Under a model glider's wing, a servo moves the flap through a short link, which is what we need here. The servo's arm is 1.5 mm thick with a 1.3 mm hole; a push-on keeper 1.2 mm thick goes on behind it. The flap's horn carries a swivelling connector with a 1.3 mm cross hole and a set screw, and the flier sets the neutral there. With the flap at its neutral, arm hole and connector are 46 mm apart, and the link runs beside the arm. It pushes and pulls, with up to 31 N at the servo's stall, and sits in damp grass now and then. Two go in each aircraft: 400 a year.

One bent wire does the whole job: hard-drawn 304 stainless, 1.2 mm thick, which turns freely in the 1.3 mm holes and doesn't rust.

In compression a straight 46 mm length buckles at π² x 190,000 x 0.102 / 46² = 90 N, well above the 31 N at stall. The offset is the harder case. The wire runs 2.55 mm beside the arm's middle, and as far beside the horn's, so 31 N bends the hook with 79 N mm, or about 470 MPa. In a push the wire bows as well: with both ends free to tilt, the moment at mid-length grows to 79 / cos(90° x √(31 / 90)) = 131 N mm, or about 800 MPa with the direct load. Hard-drawn wire takes that; soft wire would yield.

The hook is a right angle with a bend radius of 1.8 mm, which sets that offset: the curve begins just where the arm's face ends. Its pin is 6.2 mm long from the wire's run, enough to pass the arm and the keeper with 1.6 mm left over. The other end stays straight and runs 5 mm past the connector, for setting and trimming. Being flat, the same rod fits left and right.

The part in FreeCAD (millimetres):

```python
"""Flap rod."""

import math
import FreeCAD as App
import Part
from FreeCAD import Vector

ARM, ARM_T = 9, 1.5
ROD_D = 1.2
ROD_BEND = 1.8
ROD_PIN = 6.2
ROD_SIDE = ARM_T / 2 + ROD_BEND  # from an arm's middle to the run of its rod
ROD_SPARE = 5  # beyond a screw-lock connector, for trimming
FLAP_DROOP = 9
SERVO_Y, SERVO_Z = -50, 4.1
FLAP_ARM = 18
HORN = 12


def sin(a): return math.sin(math.radians(a))


def cos(a): return math.cos(math.radians(a))


def wing_link(arm, droop):
    """The holes of a servo's arm and its horn, in the panel's frame."""
    return Vector(0, SERVO_Y + ARM * sin(arm), SERVO_Z - ARM * cos(arm)), Vector(0, -HORN * sin(droop), -HORN * cos(droop))


FLAP_LINK = wing_link(FLAP_ARM, FLAP_DROOP)


def wing_rod_path(link):
    """Hooked into the servo's arm, and straight through the horn's connector; one rod serves left and right."""
    return [Vector(x, y, 0) for x, y in ((ROD_SIDE - ROD_PIN, 0), (ROD_SIDE, 0), (ROD_SIDE, (link[1] - link[0]).Length + ROD_SPARE))]


points = wing_rod_path(FLAP_LINK)
radius = ROD_BEND
d = ROD_D

start, corner, end = points
bend_start = corner + Vector(-radius, 0, 0)
bend_middle = corner + Vector(-radius * (1 - sin(45)), radius * (1 - cos(45)), 0)
bend_end = corner + Vector(0, radius, 0)
path = Part.Wire([
    Part.LineSegment(start, bend_start).toShape(),
    Part.Arc(bend_start, bend_middle, bend_end).toShape(),
    Part.LineSegment(bend_end, end).toShape(),
])
profile = Part.Wire([Part.Circle(start, corner - start, d / 2).toShape()])

result = path.makePipeShell([profile], True, False)
Part.show(result)
```
